The toy robot's arm swings because its rod slides through a small guide. I need that guide.

Datum is the rod's axis. The rod is an acetal cross axle, 4.8 mm across, and slides about 17 mm. A second cross axle, also 4.8 mm with 1.8 mm ribs, carries the guide. It runs at right angles to the rod, 8 mm to one side, and the guide must not turn on it. This axle stands out of a link, whose face lies 4.1 mm to one side of the rod's axis, and ends 3.9 mm to the other side.

The guide is dragged from a pivot 11.3 mm from the rod's axis, so it tends to cock and jam. Expect friction of 0.2, and 0.3 when dusty. The arm weighs only 0.08 N.

Another moving part passes on the link's side, so stay within 3.8 mm of the rod's axis that way. Yearly need: 40,000.

Jamming decides this part, since the load is next to nothing. A guide of length L, dragged at a distance e, locks once friction exceeds L / 2e. With the bore running the full 7.8 mm that is 7.8 / (2 × 11.3) = 0.35, above the dusty 0.3. Counterbores of 0.8 mm at both ends, as for a snap pin, would leave 6.2 mm and lock at 0.27. The bore is therefore plain right out to both faces.

It is 5.2 mm wide, which gives the rod 0.4 mm of play, and it opens by 0.6° from the middle so that the core pins draw.

The block is moulded in ABS, against which the acetal rod slides well. Two side cores meet in the cross hole. That hole is 0.05 mm tight on two opposite ribs, so the block stays put on its axle. At 7.4 mm wide it keeps 1.1 mm of wall round the middle of the bore and 1.0 mm at the faces, and clears the passing part.

The part in build123d (millimetres):

```python
"""Guide block. Its bore has no counterbores and bears right out to both faces, so that it doesn't lock on the rod.
The origin is the middle of the cross hole, which runs along Y; the rod's axis, the brief's datum, runs along Z at X = 8."""

from functools import cache
from build123d import *

U = 8.0                             # hole pitch
BEAM_W = 7.4
BEAM_T = 7.8
CBORE_D = 6.2
WALL = 1.1
DRAFT, FINE_DRAFT = 1.0, 0.6
CORNER_R = 0.4
AXLE_D, AXLE_RIB = 4.8, 1.8
AXLE_GRIP, AXLE_PLAY = 0.05, 0.05   # two opposite ribs spring a cross hole's wall oval, and the rest is clear: it slides at 10 to 25 N
GUIDE_D = 5.2                       # plain bore in which an arm's rod slides
LEAD_IN = 0.4
WAIST_D, WAIST_FLATS, FLANGE_L = 6.6, 5.9, 1.2


def cross(grow=0.0):
    """Section of a cross axle, or of a hole so much larger."""
    with BuildSketch() as section:
        Rectangle(U, AXLE_RIB + grow)
        Rectangle(AXLE_RIB + grow, U)
        Circle((AXLE_D + grow) / 2, mode=Mode.INTERSECT)
    return section.sketch


@cache
def cross_hole(depth=U / 2, both=True, play=AXLE_PLAY, grip_l=U):
    """The room of a cross hole along Z. It flares from Z = 0, but for two straight seats on the Y axis, which grip as far as grip_l."""
    section = cross(play)
    with BuildPart() as room:
        extrude(section, depth, both=both, taper=-FINE_DRAFT)
        if grip_l:
            with BuildSketch():
                Circle(U / 2)
                Circle((AXLE_D - AXLE_GRIP) / 2, mode=Mode.SUBTRACT)
                Rectangle(2 * U, AXLE_RIB + LEAD_IN, mode=Mode.SUBTRACT)
            extrude(amount=grip_l, both=True, mode=Mode.SUBTRACT)
    return room.part


def outline(holes):
    """Outline of a beam through its hole centres: straight sides, round ends, round bends."""
    points = [Vector(p) for p in holes]
    bends = [b for a, b, c in zip(points, points[1:], points[2:]) if (b - a).cross(c - b).length > 1]
    with BuildSketch() as shape:
        if bends:
            with BuildLine():
                Polyline(points[0], *bends, points[-1])
                offset(amount=BEAM_W / 2)
            make_face()
            fillet([shape.vertices().sort_by_distance(p + Vector(-U / 4, U / 2))[0] for p in bends], CORNER_R)
        else:
            SlotCenterPoint((points[0] + points[-1]) / 2, points[-1], BEAM_W)
    return shape.sketch


def drafted(plan):
    """A block of a beam's thickness whose sides lean in from the parting line."""
    with BuildPart() as block:
        extrude(plan, BEAM_T / 2)
        draft(block.faces().filter_by(Plane.XY, reverse=True), Plane.XY, DRAFT)
        mirror(about=Plane.XY)
    return block.part


def nose(length, height=BEAM_T):
    """Side view of a block along +X: round about the origin, full height from X = CBORE_D / 2 on."""
    with BuildSketch(Plane.XZ) as side:
        Circle(BEAM_W / 2)
        Rectangle(length, BEAM_W, align=(Align.MIN, Align.CENTER))
        with Locations((CBORE_D / 2, 0)):
            Rectangle(length, height, align=(Align.MIN, Align.CENTER))
    return side.sketch


def cross_block(plan, holes, bore):
    """A block with a flanged boss round its cross hole; the boss has a waist between its flanges, and a window there into the hole."""
    blank, side, key, between = drafted(plan), nose(4 * U, U), cross_hole(), BEAM_W - 2 * FLANGE_L
    with BuildSketch(Plane.XZ) as waist:
        with Locations((CBORE_D / 2, 0)):
            Rectangle(U, U + 1, align=(Align.MAX, Align.CENTER))
        with BuildSketch(mode=Mode.SUBTRACT):
            Circle(WAIST_D / 2)
            Rectangle(U, U, align=(Align.MIN, Align.CENTER))
            Rectangle(2 * U, WAIST_FLATS, mode=Mode.INTERSECT)
    with BuildPart() as part:
        add(blank)
        extrude(side, 2 * U, both=True, mode=Mode.INTERSECT)
        extrude(waist.sketch, between / 2, both=True, mode=Mode.SUBTRACT)
        Box(AXLE_RIB + LEAD_IN, between - WALL, U, mode=Mode.SUBTRACT)
        add(key, rotation=(90, 0, 0), mode=Mode.SUBTRACT)
        with Locations(*holes):
            add(bore, mode=Mode.SUBTRACT)
    return part.part


with BuildPart() as bore:
    with BuildSketch():
        Circle(GUIDE_D / 2)
    extrude(amount=U / 2, both=True, taper=-FINE_DRAFT)

result = cross_block(outline([(-U, 0), (U, 0)]), [(U, 0)], bore.part)
```
